Inside a box of 1.9 mm sheet steel we need three small screw seats, 1,500 a year in all. Two hold the outer corners of a cover. The third stands on the end wall and takes the outgoing earth wire. One design should serve all three.

Take the wall's face and the seat's top as datums. The M4 screw runs parallel to the wall, 15.1 mm from it, and reaches 7 mm below the seat. The cover lies directly on its two seats, level with the wall's front edge. There the wall is flat for only 7.3 mm to one side of the screw before it bends into the corner.

The earth wire sits under a 9 mm square clamp washer and needs bare metal. A hookstick can pull on the cover with 100 N. Four screws hold the cover, but the pull comes close to one of its outer corners.

An angle is enough: one leg lies on the wall, the other carries the screw. I cut and bend it from 2.28 mm S235, because three small angles per box do not justify a die.

The width is 14 mm. Half of that, 7 mm, just stays on the 7.3 mm of flat wall beside the screw, and the 9 mm clamp washer still rests fully on the tab. The wall leg is 24 mm long, which leaves about 19 mm of flat for spot welds below the bend.

A clinched M4 nut goes into a 5.4 mm hole, because nobody can hold a loose nut behind a closed cover. The top leg runs 8 mm past the screw's centre.

Even with all 100 N on one screw, the bend sees 100 × 15.1 = 1510 Nmm on 14 × 2.28² / 6 = 12.1 mm³, or 125 MPa, and S235 yields at 235 MPa. The tabs are powder coated with threads masked, and the earth tab's top stays bare too.

CAD program (OpenSCAD, mm):

```openscad
// Wall tab.

$fn = 96;

WALL = 1.9;
LINK = 2.28;
CLINCH = 5.4;  // hole for an M4 clinch nut
HEIGHT = 226;
INNER = HEIGHT / 2 - WALL;
RAIL_NUT = 96;
TAB_NUT = INNER - RAIL_NUT;

reach = TAB_NUT + 8;
drop = 24;
width = 14;
eps = 0.01;

function arc(centre, r, from, to, steps = $fn / 4) =
    [for (i = [0 : steps])
        let (a = from + (to - from) * i / steps)
        centre + r * [cos(a), sin(a)]];

// Section of a strip of thickness t, bent down at the origin with inner radius t
module bent(x, z, t) {
    centre = [2 * t, -2 * t];
    polygon(concat(
        [[x, 0]],
        arc(centre, 2 * t, 90, 180),
        [[0, -z], [t, -z]],
        arc(centre, t, 180, 90),
        [[x, -t]]
    ));
}

difference() {
    rotate([90, 0, 0])
        linear_extrude(width, center = true)
            bent(reach, drop, LINK);
    translate([TAB_NUT, 0, -LINK - eps])
        cylinder(d = CLINCH, h = LINK + 2 * eps);
}
```
